- Lower rear cover of an outdoor sink cabinet. It comes off for work on the waste and water hoses.
- Datum: the cabinet's centre line and the top of its floor.
- The side walls are 565 mm apart over their outer faces. Each has a 23 mm flange facing the rear.
- The cover above starts at 583 mm.
- The waste hose leaves on the centre line and the garden hose 192 mm towards the outer end, both 132 mm up. Each passes through a rubber cap that snaps into an 80 mm hole.
- No load but handling; rain and splashes.
- Yearly need: 1,500.

A flat cover over the side flanges is enough here, if it doesn't rattle. I take 0.8 mm 430 stainless, 563 mm wide, so that it stays 1 mm inside the cabinet at each side, and 582 mm high, which leaves 1 mm to the cover above.

Top and bottom edges fold forward by 15 mm to stiffen the sheet. These folds are only 515 mm wide, so they pass between the side flanges with 2 mm to spare. The lower one stands on the floor and carries the cover while it is being screwed on.

Three M4 screws at each side, 270 mm apart, go into the flanges from outside, so one person can take the cover off from behind. The two 80 mm holes sit where the hoses leave. With two round holes and short folds, it is a simple laser and press-brake part.

The model, in CadQuery:

```python
"""Sink back. Heights are from the ground, so the top of the cabinet's floor is at z = 118; y runs rearward from the worktop's front edge."""

import cadquery as cq

SHEET = 0.8
FLANGE = 23
CLEAR, SEAT = 4.8, 12  # holes for M4 screws, and their distance from a panel's face
PORT_D = 80
CAB_X = 565 / 2
DEPTH = 576
FLOOR = 118
REAR = DEPTH - SHEET
TAP_X = -192
CAB_PORT_Z, BACK_SPLIT = 250, 700
LIP = 15

SINK_PORTS = [(0, CAB_PORT_Z), (TAP_X, CAB_PORT_Z)]  # waste hose and garden hose
BACK_SCREWS = [
    (x, z) for x in (-(CAB_X - SEAT), CAB_X - SEAT) for z in (140, 410, BACK_SPLIT - 20)
]


def holes(points, d, reach=5):
    """Cutters through the back sheet, at points given as (x, z)."""
    return (
        cq.Workplane("XZ", origin=(0, DEPTH, 0))
        .pushPoints(points)
        .circle(d / 2)
        .extrude(reach, both=True)
    )


height = BACK_SPLIT - FLOOR
fold_width = 2 * (CAB_X - FLANGE - 2)

# Folded sheet with a lip along the bottom and the top
hollow = (
    cq.Workplane("XY", origin=(0, DEPTH - LIP, FLOOR + SHEET))
    .box(fold_width, LIP - SHEET, height - 2 * SHEET, centered=(True, False, False))
    .edges("|X and >Y")
    .fillet(SHEET)
)
fold = (
    cq.Workplane("XY", origin=(0, DEPTH - LIP, FLOOR))
    .box(fold_width, LIP, height, centered=(True, False, False))
    .edges("|X and >Y")
    .fillet(2 * SHEET)
    .cut(hollow)
)

# The flat between the two bends runs on to the sides
back = (
    cq.Workplane("XY", origin=(0, REAR, FLOOR + 2 * SHEET))
    .box(2 * (CAB_X - 1), SHEET, height - 4 * SHEET, centered=(True, False, False))
    .union(fold)
    .cut(holes(BACK_SCREWS, CLEAR))
    .cut(holes(SINK_PORTS, PORT_D))
)

result = back
```
